A rubber bellows seals the opening through which a mower's cutter motor moves up and down. Its upper flange has to be held tight against the underside of the plastic housing.

- The rubber flange is 2 mm thick and reaches a radius of 42.5 mm. The bellows hangs from it with a radius of 35.2 at the top.
- The housing's face is flat. It lies in a round well of 53 mm radius, open from below.
- The housing has four bosses for 2.9 mm thread-forming screws, 90° apart on a circle of 47 mm radius.
- The flange should be squeezed by a quarter, the same all round, however hard the screws are driven.
- Splashed with water and wet clippings.
- One per machine: 30,000 a year.

The squeeze mustn't depend on the fitter, so the ring has to stop on the housing. Its outer part, from 43.2 to 51.6 mm radius, bears directly on the flat face. Inside that lies a recess 1.5 mm deep for the 2 mm flange. Once the screws are home the rubber beside them is squeezed by 0.5 mm, a quarter, and can't be crushed further.

The screws stand 74 mm apart along their circle, so the ring must not bow between them. Moulded in glass-filled nylon, 4 mm thick, it would: nylon doesn't rust but has a modulus of only about 6,000 N/mm² when damp. Rubber of 50 Shore A, squeezed by a quarter, pushes back with about 1 N/mm², or 4 N per mm of ring. With a section of 55 mm⁴, a span held at both ends would bow by 4 × 74⁴ / (384 × 6,000 × 55) = 0.95 mm. The rubber eases as the ring gives, and the two would settle near 0.33 mm. Midway between the screws that would leave 0.17 mm of squeeze, 9% instead of 25%.

So the ring is die-cast in aluminium, 4 mm thick, and painted against the wet clippings. With a modulus of 71,000 N/mm² that is some twelve times as stiff: it bows by less than 0.1 mm and keeps over 0.4 mm of squeeze all round. It weighs about 35 g, twice as much as in nylon. Shallow seats 1 mm deep take the screw heads.

The inner radius is 38.5 mm. That covers 4 mm of the flange and leaves 3.3 to the hanging bellows. The outside stays 1.4 mm clear of the well. Recess, seats and holes all lie along the axis, and the screw holes and their seats taper by 2.5° to let go of the die's cores, so a plain two-part die makes it.

The part in build123d (millimetres):

```python
"""Bellows ring. Squeezes the bellows' flange against the housing by a quarter.
The housing's face is at z = 126, and the ring lies below it.
Die-cast aluminium, painted: nylon would bow between the screws."""

import math
from build123d import *

SMALL_CLEAR = 3.3
DOME_Z = 126.0
DOME_SCREW_R = 47.0
CUT = Mode.SUBTRACT


def slope(degrees):
    return math.tan(math.radians(degrees))


def pairs(rows):
    return list(zip(rows, rows[1:]))


def polar(r, degrees):
    return r * math.cos(math.radians(degrees)), r * math.sin(math.radians(degrees))


def circle_of(r, count, first=0):
    return [polar(r, first + 360 * k / count) for k in range(count)]


def outline(corners, by=0.0, z=0.0):
    """A closed outline through corners (x, y, radius), anticlockwise, drawn inward by a distance."""
    spots, arcs = [Vector(c[0], c[1], z) for c in corners], []
    for k, corner in enumerate(corners):
        come, go = (spots[k] - spots[k - 1]).normalized(), (spots[(k + 1) % len(spots)] - spots[k]).normalized()
        turn = math.atan2(come.cross(go).Z, come.dot(go))
        left = Vector(0, 0, 1).cross(come + go).normalized()
        tip = spots[k] + left * (by / math.cos(turn / 2))
        r = max(corner[2] - by * math.copysign(1, turn), 0.3) if len(corner) > 2 and corner[2] else 0
        leg, rise = r * abs(math.tan(turn / 2)), math.copysign(r / math.cos(turn / 2) - r, turn)
        arcs.append((tip - come * leg, tip + left * rise, tip + go * leg) if r else (tip,))
    edges = []
    for arc, following in pairs([*arcs, arcs[0]]):
        edges += [Edge.make_three_point_arc(*arc)] if len(arc) > 1 else []
        edges.append(Edge.make_line(arc[-1], following[0]))
    return Wire(edges)


def turned(profile, mode=Mode.ADD):
    """A profile of (radius, z, corner radius) revolved about the z axis."""
    add(Solid.revolve(Plane.XZ.from_local_coords(Face(outline(profile))), 360, Axis.Z), mode=mode)


def bore(d, mouth, end, lead=0.0, draft=0.0):
    """A hole from its mouth to its end, d across there, with a lead-in chamfer and draft if given."""
    way, r = math.copysign(1, end - mouth), d / 2 + abs(end - mouth) * slope(draft)
    lip = [(r + lead, mouth), (r, mouth + way * lead)] if lead else [(r, mouth)]
    turned([(0, mouth), *lip, (d / 2, end), (0, end)], CUT)


with BuildPart() as ring:
    turned([(38.5, DOME_Z - 4), (51.5, DOME_Z - 4), (51.6, DOME_Z), (43.2, DOME_Z), (43, DOME_Z - 1.5), (38.6, DOME_Z - 1.5)])
    with Locations(circle_of(DOME_SCREW_R, 4, 45)):
        bore(SMALL_CLEAR, DOME_Z, DOME_Z - 4, draft=2.5)  # the die's cores need the draft
        bore(6, DOME_Z - 4, DOME_Z - 3, draft=2.5)

result = ring.part
```
